The cradle carries a survey drone's camera and turns with it about a level axis. Datum: the middle of that axis (y), with the lens looking along -z and x toward the camera's mounting face.

- The camera is 55 mm wide. Its face at x = 30 has a 1/4-20 socket at (y 0, z 4) and a hole for a 3 mm pin at (y -14, z 4). The lens mount is 58 mm across, centred on x = -9.
- The tilt motor ends at y = -32, with four M2.5 threads on an 11 mm square round the axis.
- A bearing stub sits against y = 32 on the axis, held by an M3 screw. An M3 stop screw goes 12 mm below it.
- The nose cover is screwed up against z = -22, with M2.5 at (23.5, ±22).
- The frame outside starts at y = 33.5 and x = 58.
- Load: 9 N at full thrust.
- 250 a year.

The camera needs a back and two sides, and the nose cover needs a shelf. One 2 mm sheet of 5052 gives all four with three bends, and this alloy bends without cracking at a 2 mm inside radius. The flat is laser-cut; threads and fitted holes are finished in a jig after bending.

The sides stand 60 mm apart inside, which leaves 2.5 mm beside the camera for screw heads and thin nuts. The back has a clear hole for the tripod screw and a 2.97 mm seat that grips the locating pin, so the camera cannot twist.

The motor's screws go in from inside the left cheek. Four 4 mm holes in the right cheek let a straight key reach them. Round the axis each cheek is a 14 mm radius eye, with a small lobe behind the stop screw.

The shelf is cut to a 30 mm radius round the lens axis, 1 mm clear of the mount. Its two 4.2 mm holes take clinch nuts.

CAD program (build123d, mm):

```python
"""Cradle."""

import math
from build123d import *

CORNERS = ((-1, 1), (1, 1), (1, -1), (-1, -1))  # signs of a square's four corners, for the tilt motor's screws
M25_CLEAR = 2.9
CLINCH_HOLE = 4.2
LENS_X = -9
CAMERA_X = (-27, 30)
TRIPOD_Z = 4
TRIPOD_PIN_Y = -14
SHEET_T, BEND_R, CHEEK_Y, EYE_R, CHEEK_Z, TAB_Z, TAB_Y, TAB_X = 2, 2, 30, 14, (-10, 20), -20, 27, 18
NOSE_SCREWS = [(23.5, -22), (23.5, 22)]
TRIPOD_CLEAR = 6.5
PIN_SEAT = 2.97
KEY_WAY_D = 4
TILT_HOLES = [(sx * 5.5, sz * 5.5) for sx, sz in CORNERS]
STOP_R = 12
FAR = 300
CUT = Mode.SUBTRACT


def block(x, y, z, mode=Mode.ADD, r=0):
    """A box between two x, two y and two z, with its upright edges rounded by r."""
    (x0, x1), (y0, y1), (z0, z1) = (sorted(v) if isinstance(v, tuple) else (-v, v) for v in (x, y, z))
    solid = Solid.make_box(x1 - x0, y1 - y0, z1 - z0, Plane((x0, y0, z0)))
    add(solid.fillet(r, solid.edges().filter_by(Axis.Z)) if r else solid, mode=mode)


def rounds(d, span, at=((0, 0),), axis="z", mode=Mode.ADD):
    """Cylinders along an axis over a span, at points given by their other two coordinates."""
    low, high = sorted(span)
    k = "xyz".index(axis)
    add([Solid.make_cylinder(d / 2, high - low, Plane(origin=(*p[:k], low, *p[k:]), z_dir=tuple(float(i == k) for i in range(3)))) for p in map(tuple, at)], mode=mode)


def holes(d, span, at=((0, 0),), axis="z"):
    rounds(d, span, at, axis, CUT)


def polar(r, angle):
    return r * math.cos(math.radians(angle)), r * math.sin(math.radians(angle))


def channel(back, sides, front):
    """The section of a bent channel: the inside of its back and of both sides, open toward -x."""
    with BuildSketch() as section:
        for grow, mode in ((SHEET_T, Mode.ADD), (0, CUT)):
            with Locations(((back + front - 20) / 2, sum(sides) / 2)):
                RectangleRounded(back - front + 20 + 2 * grow, sides[1] - sides[0] + 2 * grow, BEND_R + grow, mode=mode)
        with Locations((front, 0)):
            Rectangle(FAR, FAR, align=(Align.MAX, Align.CENTER), mode=CUT)
    return section.sketch


def cheek_outline():
    """A cheek of the cradle as seen along the tilt axis, on to its back."""
    with BuildSketch() as outline:
        Circle(EYE_R)
        with Locations((0, -STOP_R)):
            Circle(4.5)
        Polygon(polar(EYE_R, -100), (8, -EYE_R), (20, CHEEK_Z[0]), (CAMERA_X[1] + SHEET_T, CHEEK_Z[0]), (CAMERA_X[1] + SHEET_T, CHEEK_Z[1]), (20, CHEEK_Z[1]),
                polar(EYE_R, 106), align=None)
        with Locations((17.5, 4)):
            Circle(4.5, mode=CUT)
    return outline.sketch


def tab_outline():
    """The cradle's tab under the camera, which the nose is screwed to."""
    with BuildSketch() as outline:
        with Locations((TAB_X, 0)):
            RectangleRounded(FAR, 2 * TAB_Y, 3, align=(Align.MIN, Align.CENTER))
        with Locations((LENS_X, 0)):
            Circle(30, mode=CUT)
    return outline.sketch


back = CAMERA_X[1]
with BuildPart() as tab:
    extrude(Plane.XZ * channel(back, (TAB_Z, FAR / 3), TAB_X), TAB_Y, both=True)
    block(FAR, FAR, (CHEEK_Z[0], FAR), CUT)
    extrude(tab_outline(), FAR, both=True, mode=Mode.INTERSECT)
with BuildPart() as cradle:
    extrude(channel(back, (-CHEEK_Y, CHEEK_Y), -EYE_R - 1), 30, both=True)
    extrude(Plane.XZ * cheek_outline(), 50, both=True, mode=Mode.INTERSECT)
    add(tab.part)
    holes(TRIPOD_CLEAR, (back, back + SHEET_T), [(0, TRIPOD_Z)], "x")  # 1/4-20 tripod screw
    holes(PIN_SEAT, (back, back + SHEET_T), [(TRIPOD_PIN_Y, TRIPOD_Z)], "x")
    holes(CLINCH_HOLE, (TAB_Z - SHEET_T, TAB_Z), NOSE_SCREWS)
    holes(M25_CLEAR, (-CHEEK_Y - SHEET_T, 0), TILT_HOLES, "y")
    holes(KEY_WAY_D, (0, CHEEK_Y + SHEET_T), TILT_HOLES, "y")  # the key reaches the motor's screws through these
    holes(3, (0, CHEEK_Y + SHEET_T), [(0, 0), (0, -STOP_R)], "y")

result = cradle.part
```
